- Right half of the housing in which an umbilical's hoses and strain rope end.
- The housing is eight-sided, 172 mm across flats outside and 288 mm long. The left half meets this one at two opposite corners, and the two are welded there.
- Datum: the front end. An eight-sided ring, 165.6 mm across flats and 8 mm thick, is welded inside it; a flat flange is welded to the rear end.
- On the axis, the rope's eye reaches 73 mm in from the front, and its shackle lies behind it. Crews must be able to inspect both without taking anything off.
- The umbilical may pull 1 kN sideways at the rear end.
- The housing floods and drains freely, in sewage.
- 12 a year.

Since the housing floods anyway, inspection needs no hatch, only an opening. A slot of 100 × 40 mm, from 30 to 130 mm behind the front end, shows the eye and the shackle. It lies in the middle of the side face, which is about 71 mm wide, so no bend runs through it.

The shell is 3 mm 316 sheet, laser-cut with its window and bent three times by 45°. Four flat faces make half of the octagon and fit the ring with a small gap. The lengthwise edges stop 0.7 mm short of the corners, which leaves a gap for the seam welds.

Strength is not the issue: 1 kN × 0.29 m on the closed section gives about 4 MPa. The 3 mm are there for welding and for knocks. Tumbling takes the sharpness off the window's rim before hands go near it.

CAD program (FreeCAD, mm):

```python
"""Housing window shell."""

import math
import FreeCAD as App
import Part
from FreeCAD import Vector

CAN_AF = 172
CAN_WALL = 3
CAN_S = (494, 782)
CAN_WINDOW = (30, 130, 40)


def sin(angle):
    return math.sin(math.radians(angle))


def cos(angle):
    return math.cos(math.radians(angle))


def polar(r, angle, centre=(0, 0)):
    return (centre[0] + r * cos(angle), centre[1] + r * sin(angle))


CAN_CORNERS = [polar((CAN_AF - CAN_WALL) / 2 / cos(22.5), 22.5 + 45 * k) for k in range(5)]
CAN_SECTION = [polar(0.7, 135, CAN_CORNERS[0]), *CAN_CORNERS[1:4], polar(0.7, 90, CAN_CORNERS[4])]
BEND_R = {2: 2, 3: 4, 4: 5, 15: 20}  # inside radius by thickness


def outline(*corners):
    """A closed outline through corners (x, y), or (x, y, radius) where they are rounded."""
    points = [Vector(c[0], c[1], 0) for c in corners]
    bends = []
    for i, c in enumerate(corners):
        p = points[i]
        if len(c) > 2:
            r = c[2]
            u = (points[i - 1] - p).normalize()
            v = (points[(i + 1) % len(points)] - p).normalize()
            half = u.getAngle(v) / 2
            setback = r / math.tan(half)
            middle = p + (u + v).normalize() * (r / math.sin(half) - r)
            bends.append((p + u * setback, middle, p + v * setback))
        else:
            bends.append((p,))
    edges = []
    for i, bend in enumerate(bends):
        if len(bend) > 1:
            edges.append(Part.Arc(*bend).toShape())
        edges.append(Part.LineSegment(bend[-1], bends[(i + 1) % len(bends)][0]).toShape())
    return Part.Face(Part.Wire(edges))


def folded(points, t):
    """The section of a sheet t thick that is bent at each inner point of its middle line."""
    angles = [math.degrees(math.atan2(b[1] - a[1], b[0] - a[0])) for a, b in zip(points, points[1:])]
    skins = []
    for way in (1, -1):
        skin = [polar(way * t / 2, angles[0] + 90, points[0])]
        for point, before, after in zip(points[1:], angles, angles[1:]):
            turn = (after - before + 180) % 360 - 180
            skin.append((*polar(way * t / 2 / cos(turn / 2), before + turn / 2 + 90, point), BEND_R[t] + t * (way * turn < 0)))
        skins.append(skin + [polar(way * t / 2, angles[-1] + 90, points[-1])])
    return outline(*skins[0], *skins[1][::-1])


def make_housing_shell():
    return folded(CAN_SECTION, CAN_WALL).extrude(Vector(0, 0, CAN_S[1] - CAN_S[0]))


low, high, wide = CAN_WINDOW
shell = make_housing_shell()  # the right half
r = wide / 2
window = Part.Wire([
    Part.LineSegment(Vector(r, 0, low + r), Vector(r, 0, high - r)).toShape(),
    Part.Arc(Vector(r, 0, high - r), Vector(0, 0, high), Vector(-r, 0, high - r)).toShape(),
    Part.LineSegment(Vector(-r, 0, high - r), Vector(-r, 0, low + r)).toShape(),
    Part.Arc(Vector(-r, 0, low + r), Vector(0, 0, low), Vector(r, 0, low + r)).toShape(),
])
shell = shell.cut(Part.Face(window).extrude(Vector(0, CAN_AF, 0)))

result = shell
Part.show(result)
```
